- Holds the inner end of a zinc anode above a steel plate on an underwater machine, and connects it electrically to that plate.
- The anode weighs 8.3 kg and hangs between two supports. Its steel strap is 30 mm high and 5 mm thick, stands on edge, and ends 19 mm beyond its hole.
- The strap's hole takes an M10 bolt, level, 128.55 mm above the plate. The part meets the strap's flat side.
- Load: half the anode's weight, and a 500 N knock at the bolt, square to the strap.
- The plate is 19 mm structural steel, free for 30 mm each way along the strap from the bolt's line.
- Sewage, for years; the anode is replaced when spent.
- 120 a year.

The knock sizes this part, since half the anode weighs only 41 N. A flat post of S355, 38 mm wide and 9.5 mm thick, sees 500 × 128.55 / 575 = 112 MPa at its foot, about a third of yield.

It is laser-cut in one piece with its 11 mm hole and needs no bend. Its foot is square, to be welded to the plate. The weld also gives the anode its current path, and a serrated washer under the nut bites through the paint to complete it.

The width matches the strap's 19 mm beyond its hole on one side. The post runs 22 mm above the hole's centre, which leaves 16.5 mm of metal over the hole. The two upper corners are rounded to 4 mm, because hands reach here when the anode is changed. That rounding shapes only the outline, and alone would leave the laser-cut edges of both faces sharp enough to cut a hand. So these are broken by 0.4 mm, round the hole too; only those of the foot stay square, for the weld.

The model, in build123d:

```python
"""Inner post, drawn lying flat: y counts up from the steel plate, x runs along the strap, z through the thickness."""

from build123d import *

PLATE_10 = 9.53
PLATE_13 = 12.7
PLATE_19 = 19.05
CLEAR = {3: 3.2, 4: 4.5, 5: 5.5, 6: 6.6, 8: 9, 10: 11, 12: 13.5, 16: 17.5, 20: 22}
PAD_H = 60
DECK_Z = PAD_H + PLATE_19
DECK_TOP = DECK_Z + PLATE_19
TUBE_H = 101.6
LEG_L = 680
LEG_Z = DECK_TOP + PLATE_13
ARM_Z = LEG_Z + LEG_L
ARM_TOP = ARM_Z + TUBE_H
SEAT_TOP = ARM_TOP + PLATE_19
ANODE_Z = 1040
POST_W = 38
POST_T = PLATE_10
POST_OVER = 22
EDGE_BREAK = 0.4
height = ANODE_Z - SEAT_TOP

with BuildPart() as part:
    with BuildSketch() as plate:
        Rectangle(POST_W, height + POST_OVER, align=(Align.CENTER, Align.MIN))
        fillet(plate.vertices().group_by(Axis.Y)[-1], 4)
        with Locations((0, height)):
            Circle(CLEAR[10] / 2, mode=Mode.SUBTRACT)
    extrude(amount=POST_T)
    # Both faces' edges are broken for the hand, but for the lowest two, which are welded
    chamfer(part.edges().filter_by(Plane.XY).sort_by(Axis.Y)[2:], EDGE_BREAK)

result = part.part
```
